- Pulls a stainless hub onto the shoulder of a stainless shaft, and lets a cable out through the middle.
- Datum: the seat in the hub, round its 20 mm bore, at the bottom of a 23.4 mm counterbore 10 mm deep.
- The shaft ends 2 mm below the seat, with an M14 × 1 internal thread 9 mm deep.
- A plastic liner, 10 mm outside, 8 inside and 12 long, must fit in the opening for a 4 mm cable and its small plug. Its top is 3 mm above the seat.
- Above the seat, a socket's 9 mm tail comes down to 3 mm and its 16 mm body to 7 mm.
- Clamp about 2 kN; side load from the carried weight 160 N.
- Taken out for repairs. 200 a year.

The cable decides the section. With a 10 mm bore for the liner inside an M14 thread, the thinnest wall is 1.3 mm, at the relief under the head. That ring has 46 mm², so 2 kN gives 43 MPa.

Brass suits it: it does not seize in a stainless thread that is undone for repairs, and C360 turns quickly from bar.

The head is 23 mm across to use the whole seat, and 5 mm thick, which keeps 2 mm to the socket's body. The socket's 9 mm tail dips 2 mm into the bore, down to the top of the liner. No spanner fits round the head in its counterbore, so two 2.5 mm holes on a 17 mm circle take a pin spanner.

The shank is 9 mm long. Its first 2 mm cross the gap to the shaft as a thread relief, and the other 7 carry the thread.

The model, in OpenSCAD:

```openscad
// End screw. Hollow for the loom and its plug, and lined; draws the hub against the shaft's shoulder.

$fn = 96;

lead_in = 0.5;
cup_pin_d = 2.5;
end_screw_thread = 14;
end_screw_l = 9;
end_screw_head = [23, 5];  // diameter, height
end_screw_bore = 10;
end_screw_pins = 17;

pin_depth = 3;
bore_chamfer = 0.4;
thread_chamfer = 0.7;
head_chamfer = 0.3;
relief_l = 2;
relief_d = end_screw_thread - 1.4;
eps = 0.01;

// Points spaced evenly round a circle.
module ring(pcd, count, start = 0) {
    for (k = [0 : count - 1])
        rotate([0, 0, start + k * 360 / count])
            translate([pcd / 2, 0, 0])
                children();
}

// A hole down from z = 0 that ends in the drill's cone.
module drill(d, depth) {
    rotate_extrude()
        polygon([
            [0, -depth - d / 2 * tan(31)],
            [d / 2, -depth],
            [d / 2, eps],
            [0, eps]
        ]);
}

module half_section() {
    bore_r = end_screw_bore / 2;
    thread_r = end_screw_thread / 2;
    head_r = end_screw_head[0] / 2;
    head_h = end_screw_head[1];

    polygon([
        [bore_r, -end_screw_l + bore_chamfer],
        [bore_r + bore_chamfer, -end_screw_l],
        [thread_r - thread_chamfer, -end_screw_l],
        [thread_r, -end_screw_l + thread_chamfer],
        [thread_r, -relief_l],
        [relief_d / 2, -relief_l],
        [relief_d / 2, 0],
        [head_r - head_chamfer, 0],
        [head_r, head_chamfer],
        [head_r, head_h - lead_in],
        [head_r - lead_in, head_h],
        [bore_r + lead_in, head_h],
        [bore_r, head_h - lead_in]
    ]);
}

difference() {
    rotate_extrude()
        half_section();

    translate([0, 0, end_screw_head[1]])
        ring(end_screw_pins, 2)
            drill(cup_pin_d, pin_depth);
}
```
